Two solid-state relays in a ventilated control box switch 1.4 A each and give off about 1.7 W apiece. They need a part that carries and cools them above a steel mounting plate. Measured from the middle of the part's seat, the plate has M4 nuts at x ±52, y ±22. The relays are 45 x 60, stand side by side with their centres at x ±23.5, and each is held by two M4 screws 47.6 apart along y, which reach 5 mm into the part. Volume is 200 a year.

Only 3.4 W has to go, so a short length of finned profile does it: 6063-T6, sawn to 64, drilled, tapped and anodised.

The relays switch 220 V mains, and anodising insulates: with plain screws the sink has no sure path to earth if a relay's insulation fails. So one foot screw must get a toothed M4 washer, 8 across, under its head, which bites through to the metal and joins the sink to the plate. The model shows the sink alone and lacks this washer, so it must go on the box's parts list. The foot's top is flat over 8.4 between its fillets, so the washer lies level. The path from sink to the box's earth stud is to be measured before the box goes into use.

The back is 94 wide and 6 thick, just larger than the two relays, and gives their M4 screws a full thread right through. Nine fins of 2.4 and two 3 mm side walls hang below it. They offer roughly 0.02 m², so at 5 W/m²K in still air the sink runs about 35 K above the box, and the box's ventilation lowers that; this is to be tested.

The fins aren't evenly spaced. Between those at 17 and 29.5 a gap of 10 is left on each side, so the relay threads at x ±23.5 break out into air and not into a fin.

The side walls stand on feet 10 wide and 3 thick, with 4.5 holes over the plate's nuts. The total height is 22, and the fins end 2 above the plate.

The model, in build123d:

```python
"""Heat sink. A finned profile that stands on two feet, with the relays on its back."""

from build123d import *

CLEAR = {3: 3.4, 4: 4.5, 5: 5.5, 6: 6.6, 8: 9, 10: 11}  # ISO 273
SINK = (94, 64, 22)
SINK_FOOT = 10
SINK_FOOT_T = 3
RELAY_X = 23.5
RELAY_PITCH = 47.6
SINK_BACK, SINK_WALL, SINK_R, FIN_T, FIN_CLEAR, FINS = 6, 3, 0.8, 2.4, 2, (0, 8.5, 17, 29.5, 37.5)
BELOW = (Align.CENTER, Align.CENTER, Align.MAX)
CUT = Mode.SUBTRACT
SIDES = (-1, 1)
SINK_SCREWS = [(s * (SINK[0] + SINK_FOOT) / 2, t * (SINK[1] / 2 - SINK_FOOT)) for s in SIDES for t in SIDES]


def drilled(d, depth):
    Cylinder(d / 2, depth, align=BELOW, mode=CUT)


def sink_section():
    width, _, height = SINK
    with BuildSketch() as section:
        with Locations((0, height)):
            Rectangle(width, SINK_BACK, align=(Align.CENTER, Align.MAX))
            with Locations(*[(s * x, 0) for s in SIDES for x in FINS]):
                Rectangle(FIN_T, height - FIN_CLEAR, align=(Align.CENTER, Align.MAX))
            with GridLocations(width - SINK_WALL, 0, 2, 1):
                Rectangle(SINK_WALL, height, align=(Align.CENTER, Align.MAX))
        with GridLocations(width + SINK_FOOT, 0, 2, 1):
            Rectangle(SINK_FOOT, SINK_FOOT_T, align=(Align.CENTER, Align.MIN))
        fillet(section.vertices(), SINK_R)
    return section.sketch


_, length, height = SINK
section = Plane.XZ * sink_section()
with BuildPart() as sink:
    extrude(section, amount=length / 2, both=True)
    with Locations((0, 0, height)):
        with GridLocations(2 * RELAY_X, RELAY_PITCH, 2, 2):
            drilled(4, SINK_BACK)  # tapped through
    with Locations(*[(x, y, SINK_FOOT_T) for x, y in SINK_SCREWS]):
        drilled(CLEAR[4], SINK_FOOT_T)  # a toothed washer under one screw's head earths the sink

result = sink.part
```
